This is the outer body of a robotic mower, over a sealed chassis. Coordinates: x back from the drive axle, ±y from the middle, z from the ground, in mm.

- Rubber mounts, 8.4 bore and 12 long: (−149, 55) with top at 164, and (200, 129) with top at 194. Screws from below.
- Charging contacts: screws at (−170, 86) and (−159, 118), z 154; (−175, 28), z 152.
- Rear skirt: screws at (282, 123) and (336, 78), z 184.
- Rain sensor: screws at (341, 50), z 206; open to the sky above.
- Top panel: needs an opening from x −139 to 334, 249 wide.
- Wheels: 206 across, axle at z 103.
- A separate bumper fills the nose below z 158 outside y ±152, below 149 under the contacts, and below 152 within y ±50.
- Room: 660 long, 420 wide.
- Sun, rain, knocks; low cost matters.
- 60,000 a year.

One moulding carries the skirt, the charging contacts and the rain sensor, so that they need no frame of their own. ABS is tough and cheaper than ASA; a stabilised grade must prove itself in the sun.

The large opening leaves two long flanks that join only at nose and tail. A gate in the middle of the nose fills both alike. The plastic then runs about 700 mm, round the opening and down the tail, which is why the wall is 3.5 mm: a ratio of about 200. That is near the limit for ABS, so the grade must flow easily, and a filling analysis must come before the mould is cut.

Sixteen bosses hang from the roof, so every screw enters from below and none shows. The four at the mounts pass through the rubber, and a wider shoulder with crossed ribs rests on top of it. Boss walls lean by 0.6° to leave the mould.

The wheel arches have a 114 mm radius, which leaves 7 mm behind the tyre and 11 mm above it. Behind each wheel a leg runs down to z 60, stiffened by a box inside. From there the lower edge rises toward the tail, where the skirt takes over. A slot in the rear roof lets rain reach its sensor.

The part in FreeCAD (millimetres):

```python
"""Shell."""

import math
import FreeCAD as App
import Part
from FreeCAD import Vector

SIDES = (-1, 1)
WALL = 3
DRAFT, FIT_DRAFT = 0.6, 0.52                 # degrees, on bosses, ribs and hidden walls, and in seats and bores
PILOT = {2.2: 1.9, 2.9: 2.3, 3.5: 2.8, 4.2: 3.3}    # cored holes for thread-forming screws
BOSS = {2.2: 4.6, 2.9: 6, 3.5: 7.2, 4.2: 8.4}
HEM, NOSE_EDGE, ARCH_R = 60, 159, 114
SHELL_WALL = 3.5                             # ABS runs from nose to tail in this wall
FLANK = {
    55: [(-195, 0), (-192, 50), (-186, 94), (-177, 124), (-154, 155), (-116, 185), (-60, 189), (0, 189), (60, 189), (108, 184), (136, 173), (170, 168), (250, 163), (305, 154), (350, 135), (382, 100), (396, 50), (400, 0)],
    110: [(-194, 0), (-191, 50), (-185, 93), (-176, 122), (-152, 152), (-113, 182), (-59, 187), (0, 187), (59, 187), (106, 181), (135, 169), (170, 164), (250, 160), (301, 151), (345, 131), (375, 98), (388, 50), (392, 0)],
    164: [(-192, 0), (-189, 50), (-183, 91), (-174, 119), (-148, 149), (-104, 177), (-56, 184), (0, 185), (56, 184), (99, 175), (131, 162), (170, 158), (250, 155), (297, 146), (339, 127), (368, 96), (381, 50), (385, 0)],
    192: [(-183, 0), (-179, 48), (-172, 86), (-161, 111), (-137, 139), (-98, 164), (-54, 177), (0, 181), (52, 177), (93, 164), (127, 156), (170, 153), (250, 150), (294, 141), (334, 123), (362, 93), (374, 49), (378, 0)],
    218: [(-172, 0), (-168, 46), (-159, 81), (-147, 101), (-124, 125), (-90, 147), (-50, 164), (0, 174), (48, 165), (88, 152), (124, 148), (170, 146), (248, 142), (290, 134), (327, 116), (352, 89), (363, 47), (366, 0)],
    242: [(-156, 0), (-152, 44), (-144, 75), (-132, 91), (-111, 110), (-82, 128), (-46, 141), (0, 147), (44, 143), (84, 140), (122, 140), (170, 138), (246, 134), (286, 126), (319, 109), (342, 85), (352, 45), (355, 0)]}
BONNET = ((0, 60, 100, 125, 155, 195), (
    (-205, 163, 162, 160, 158, 156, 154), (-180, 171, 170, 167, 165, 164, 163), (-140, 183, 183, 185, 188, 192, 194),
    (-105, 192, 194, 198, 203, 211, 215), (-65, 204, 205, 210, 217, 228, 233), (-15, 218, 218, 220, 225, 236, 241),
    (30, 224, 224, 224, 225, 231, 235), (65, 226, 226, 226, 225, 223, 221), (110, 228, 228, 227, 224, 218, 211),
    (260, 228, 228, 226, 223, 217, 209), (330, 225, 224, 221, 218, 213, 205), (410, 213, 212, 210, 207, 203, 197)))
BELT = ((196, 139), (400, 187))              # the shell's rising lower edge, as x, z
LEG_X = 166                                  # where that edge comes down to the hem
TOP_PLAN = [(-136, 0), (-135.5, 38), (-133, 71), (-118, 97), (-90, 112), (-60, 118), (-30, 121), (60, 123), (170, 121), (250, 117), (298, 106), (323, 80), (331, 40), (333, 0)]
BROW_SHAPE = [(15, 3), (14, 3), (10, 4), (7, 7), (5, 6), (3, 4), (2, 2)]    # at the first seven points of TOP_PLAN, for the wall under the panel's front: how far it leans in (not used here), how far its foot runs out
SLOT_FLOOR, SLOT_Y = 149, (55, 152)
PLATE_T = 2
BAR_T = 3
PLATE_Z = SLOT_FLOOR + BAR_T
PLATE_SCREWS = [(-170, 86), (-159, 118)]
NOSE_SCREW = (-175, 28)
SKIRT_TOP = 185
SKIRT_SCREWS = [(282, 123), (336, 78)]
MOUNTS = [(-149, 55, 160), (200, 129, 190)]  # rubber mounts of the shell, as x, y and a height 4 below the rubber's top
RAIN_X, RAIN_Y, RAIN_Z = 339, 50, 206
WHEEL_R = 103


def pairs(points):
    """Each point and its mirror image in y."""
    return [(p[0], side * p[1], *p[2:]) for p in points for side in SIDES]


def rect(x0, x1, y0, y1, r=0.0):
    return [(x0, y0, r), (x1, y0, r), (x1, y1, r), (x0, y1, r)]


def line(a, b):
    return Part.LineSegment(a, b).toShape()


def outline(points, z, grow=0.0):
    """A closed wire at height z from anticlockwise corners (x, y, radius), moved outward by grow."""
    spots, runs = [Vector(p[0], p[1], z) for p in points], []
    for k, point in enumerate(points):
        come = (spots[k] - spots[k - 1]).normalize()
        go = (spots[(k + 1) % len(spots)] - spots[k]).normalize()
        turn = math.atan2(come.cross(go).z, come.dot(go))
        out = Vector(come.y + go.y, -come.x - go.x, 0).normalize()
        tip, way = spots[k] + out * (grow / math.cos(turn / 2)), math.copysign(1, turn)
        r = max(point[2] + way * grow, 0.8) if point[2:] and point[2] and abs(turn) > 1e-6 else 0
        reach = r * math.tan(abs(turn) / 2)
        runs.append((tip - come * reach, tip - out * (way * r * (1 / math.cos(turn / 2) - 1)), tip + go * reach) if r else (tip,))
    edges = []
    for run, after in zip(runs, runs[1:] + runs[:1]):
        if len(run) > 1:
            edges.append(Part.Arc(*run).toShape())
        if (run[-1] - after[0]).Length > 1e-6:
            edges.append(line(run[-1], after[0]))
    return Part.Wire(edges)


def prism(points, z0, z1, draft=0.0, grow=0.0):
    """An outline extruded from z0, where it has its size, to z1; it narrows by draft on the way, or widens if that is negative."""
    foot = outline(points, z0, grow)
    if not draft:
        return Part.Face(foot).extrude(Vector(0, 0, z1 - z0))
    top = outline(points, z1, grow - abs(z1 - z0) * math.tan(math.radians(draft)))
    return Part.makeLoft([foot, top], True, True)


def along_x(points, x0, x1):
    """A prism whose corners are (y, z)."""
    return prism(points, x0, x1).rotated(Vector(0, 0, 0), Vector(1, 1, 1), 120)


def along_y(points, y0, y1):
    """A prism whose corners are (x, z)."""
    return prism(points, -y0, -y1).rotated(Vector(0, 0, 0), Vector(1, 0, 0), 90)


def rod(d, x, y, z0, z1, draft):
    """An upright cone of diameter d at z0, which narrows by draft toward z1."""
    return Part.makeCone(d / 2, d / 2 - (z1 - z0) * math.tan(math.radians(draft)), z1 - z0, Vector(x, y, z0))


def both(solid):
    return [solid, solid.mirror(Vector(0, 0, 0), Vector(0, 1, 0))]


def eased(knots, values, t):
    """The value at t of a smooth curve through the given ones, which never overshoots them."""
    rates = [(b - a) / (v - u) for a, b, u, v in zip(values, values[1:], knots, knots[1:])]
    slopes = [rates[0], *(2 * p * q / (p + q) if p * q > 0 else 0 for p, q in zip(rates, rates[1:])), rates[-1]]
    k = min(max(sum(knot <= t for knot in knots) - 1, 0), len(knots) - 2)
    step = knots[k + 1] - knots[k]
    s = (t - knots[k]) / step
    return (1 + 2 * s) * (1 - s) ** 2 * values[k] + s * (1 - s) ** 2 * step * slopes[k] + s * s * (3 - 2 * s) * values[k + 1] + s * s * (s - 1) * step * slopes[k + 1]


def spaced(first, last, count):
    return [first + (last - first) * k / (count - 1) for k in range(count)]


def chords(points):
    sums = [0.0]
    for a, b in zip(points, points[1:]):
        sums.append(sums[-1] + math.dist(a[:2], b[:2]))
    return sums


def normals(half):
    """The outward direction at each point of a half outline."""
    spots, ways = [Vector(p[0], p[1], 0) for p in half], []
    ends = [Vector(spots[1].x, -spots[1].y, 0) if not half[0][1] else spots[0] * 2 - spots[1],
            Vector(spots[-2].x, -spots[-2].y, 0) if not half[-1][1] else spots[-1] * 2 - spots[-2]]
    for a, b, c in zip([ends[0], *spots], spots, [*spots[1:], ends[1]]):
        run = (b - a) * (1 / (b - a).Length ** 2) + (c - b) * (1 / (c - b).Length ** 2)
        run.normalize()
        ways.append((-run.y, run.x))
    return ways


def inset(half, depth):
    depths = depth if isinstance(depth, list) else [depth] * len(half)
    return [(p[0] - d * n[0], p[1] - d * n[1]) for p, n, d in zip(half, normals(half), depths)]


def spline(points, tangents, knots):
    """A cubic curve that passes the points at the given knots and has the given derivatives at its ends."""
    rows = [(points[0] + tangents[0] * ((knots[1] - knots[0]) / 3), 0.0)]
    u = [knots[0], *knots, knots[-1]]
    for point, a, b, c, d, e in zip(points[1:], u, u[1:], u[2:], u[3:], u[4:]):
        before = (d - c) ** 2 / ((d - a) * (d - b))
        after = (c - b) ** 2 / ((e - b) * (d - b))
        q, g = rows[-1]
        pivot = 1 - before - after - before * g
        rows.append(((point - q * before) * (1 / pivot), after / pivot))
    poles = [points[-1], points[-1] - tangents[1] * ((knots[-1] - knots[-2]) / 3)]
    for q, g in reversed(rows):
        poles.append(q - poles[-1] * g)
    poles.append(points[0])
    curve = Part.BSplineCurve()
    curve.buildFromPolesMultsKnots(poles[::-1], [4] + [1] * (len(points) - 2) + [4], knots, False, 3)
    return curve.toShape()


def girdle(half, z, steps=None):
    """A closed smooth line through a half outline and its mirror image; an end off the centre line is closed straight."""
    ways, edges = normals(half), []
    for side in SIDES:
        points = [Vector(x, side * y, z) for x, y in half]
        tangents = [Vector(n[1], -side * n[0], 0) for n in (ways[0], ways[-1])]
        edges.append(spline(points, tangents, steps or chords(half)))
    edges += [line(Vector(x, -y, z), Vector(x, y, z)) for x, y in (half[0], half[-1]) if abs(y) > 1e-6]
    return Part.Wire(edges)


def plan_at(table, z):
    return [tuple(eased(list(table), [plan[k][axis] for plan in table.values()], z) for axis in (0, 1)) for k in range(len(table[min(table)]))]


def flank(table, wall=0.0, count=15):
    """The body through the plans of a table, or what lies wall inside it."""
    rings, past = [], 0.5 * wall
    for z in spaced(min(table) - past, max(table) + past, count):
        plan, above = plan_at(table, z), plan_at(table, z + 1)
        lean = [(p[0] - q[0]) * n[0] + (p[1] - q[1]) * n[1] for p, q, n in zip(plan, above, normals(plan))]
        rings.append(girdle(inset(plan, [wall * math.hypot(1, v) for v in lean]), z, chords(table[min(table)])))
    return Part.makeLoft(rings, True, False, False, 8)


def height(roof, x, y):
    across, rows = roof
    heights = [eased([row[0] for row in rows], [row[k + 1] for row in rows], x) for k in range(len(across))]
    return eased([-across[1], *across], [heights[1], *heights], abs(y))


def under(roof, wall=0.0):
    """All that lies more than wall under a roof."""
    across, rows = roof
    sections, edge, foot = [], across[-1] + 0.3 * wall, 40 - wall
    for x in spaced(rows[0][0] - 0.3 * wall, rows[-1][0] + 0.3 * wall, 22):
        points = []
        for y in spaced(-edge, edge, 15):
            z = height(roof, x, y)
            points.append(Vector(x, y, z - wall * math.hypot(1, height(roof, x + 1, y) - z, height(roof, x, abs(y) + 1) - z)))
        curve = Part.BSplineCurve()
        curve.interpolate(Points=points, Parameters=[float(k) for k in range(15)])
        base = [points[-1], Vector(x, edge, foot), Vector(x, -edge, foot), points[0]]
        sections.append(Part.Wire([curve.toShape(), *(line(a, b) for a, b in zip(base, base[1:]))]))
    return Part.makeLoft(sections, True, False, False, 8)


def shell_body(wall=0.0):
    return flank(FLANK, wall).common(under(BONNET, wall))


def column(half, z0, z1):
    """A smooth outline that stands from z0 to z1."""
    return Part.makeLoft([girdle(half, z0), girdle(half, z1)], True, True)


def opening(gap):
    """The shell's opening for the top panel and the foot of the wall under its front."""
    plan = inset(TOP_PLAN, [gap - apron for _, apron in BROW_SHAPE] + [gap - 1.5] * (len(TOP_PLAN) - len(BROW_SHAPE)))
    return Part.Face(girdle(plan, 170)).extrude(Vector(0, 0, 80))


def wheel_arch():
    """The cut for both wheels: a round top on two legs that spread a little."""
    x, spread = -3, 3
    a, b = Vector(x - ARCH_R, -220, WHEEL_R + 4), Vector(x + ARCH_R - 1, -220, WHEEL_R + 4)
    feet = [b, Vector(b.x + spread, -220, 45), Vector(a.x - spread, -220, 45), a]
    top = Part.Arc(a, Vector(x, -220, WHEEL_R + ARCH_R), b).toShape()
    return Part.Face(Part.Wire([top, *(line(p, q) for p, q in zip(feet, feet[1:]))])).extrude(Vector(0, 440, 0))


def ceiling(roof, x, y):
    """What lies below the middle of a roof's wall near x, y; it trims a boss that hangs there."""
    z = height(roof, x, y)
    up = Vector(z - height(roof, x + 1, y), (height(roof, x, y - 1) - height(roof, x, y + 1)) / 2, 1)
    up.normalize()
    place = App.Placement(Vector(x, y, z) - up * (WALL / 2), App.Rotation(Vector(0, 0, 1), up))
    return Part.makeBox(120, 120, 100, Vector(-60, -60, -100)).transformed(place.toMatrix())


# The hollow, rounded where its walls meet the roof
core = shell_body(SHELL_WALL)
rim = [e for e in core.Edges if e.BoundBox.ZMin > 100]
core = core.makeFillet(SHELL_WALL / 2, rim)
shell = shell_body().cut(core)
shell = shell.cut(opening(0))
shell = shell.cut(wheel_arch())

# Lower edge: the nose with its tooth between the contact slots, the legs behind the wheels, and the belt line
tooth = SLOT_Y[0]
shell = shell.cut(along_x([(-210, 45), (210, 45), (210, NOSE_EDGE), (tooth + 2, NOSE_EDGE), (tooth - 4, NOSE_EDGE - 6), (4 - tooth, NOSE_EDGE - 6), (-tooth - 2, NOSE_EDGE), (-210, NOSE_EDGE)], -210, -80))
(knee_x, knee_z), (tail_x, tail_z) = BELT
shell = shell.cut(along_y([(80, 45), (420, 45), (420, tail_z + 5), (knee_x - 9, knee_z - 2, 16), (LEG_X, HEM), (80, HEM)], -210, 210))
triangles = []
for x, y, z in ((LEG_X - 1, 168.3, 55), (knee_x - 9, 164.3, 134)):
    start = Vector(x - 12, y + 1.5, z)
    triangles.append(Part.makePolygon([start, Vector(x + 3, y - 2.6, z), Vector(x + 3, y + 6, z), start]))
shell = shell.cut(both(Part.makeLoft(triangles, True, True)))

# A clip box inside each leg, which runs out into the leaning wall
clip = [(116, 166, 1.5), (132, 160.5, 1.5), (139, 182), (123, 187)]
clip_box = prism(clip, 84, 190, -DRAFT).cut(prism(clip, 84, 190, DRAFT, -1.2))
shell = shell.fuse(both(clip_box.common(flank(FLANK, WALL / 2))))

# Rain slot, and the seam round the rear shoulder
shell = shell.cut(prism(rect(RAIN_X - 12, RAIN_X + 5, -42, 42, 4), 212, 232, -2))
seam = [(200, 116), (215, 133), (255, 135), (295, 126), (325, 110), (346, 86), (356, 47), (359, 0)]
groove = column(seam, 205, 235).cut(column(inset(seam, 1), 204, 236)).cut(under(BONNET, 0.5))
shell = shell.cut(groove.common(Part.makeBox(196, 320, 40, Vector(204, -160, 200))))

# Bosses for contacts, skirt and rain sensor, and posts for the rubber mounts
seats = [*((*p, 3.5, PLATE_Z + PLATE_T) for p in PLATE_SCREWS), (*NOSE_SCREW, 3.5, PLATE_Z), (RAIN_X + 2, RAIN_Y, 2.9, RAIN_Z),
         *((*p, 4.2, SKIRT_TOP - 1) for p in SKIRT_SCREWS), *((x, y, 4.2, top - 7.5) for x, y, top in MOUNTS)]
hanging, pilots = [], []
for x, y, screw, mouth in pairs(seats):
    post = rod(BOSS[screw], x, y, mouth, 235, -DRAFT)
    if (x, abs(y), mouth + 7.5) in MOUNTS:
        ribs = [prism(rect(x - a, x + a, y - b, y + b), mouth + 11.5, 235, -DRAFT) for a, b in ((6.5, 0.6), (0.6, 6.5))]
        post = post.fuse([rod(9.6, x, y, mouth + 11.5, 235, -DRAFT), *ribs]).removeSplitter()
    hanging.append(post.common(ceiling(BONNET, x, y)))
    inside = height(BONNET, x, y) - WALL / 2
    pilots.append(rod(PILOT[screw], x, y, mouth, inside - 2.5, FIT_DRAFT))
shell = shell.fuse(hanging)
shell = shell.cut(pilots)

result = shell
Part.show(result)
```
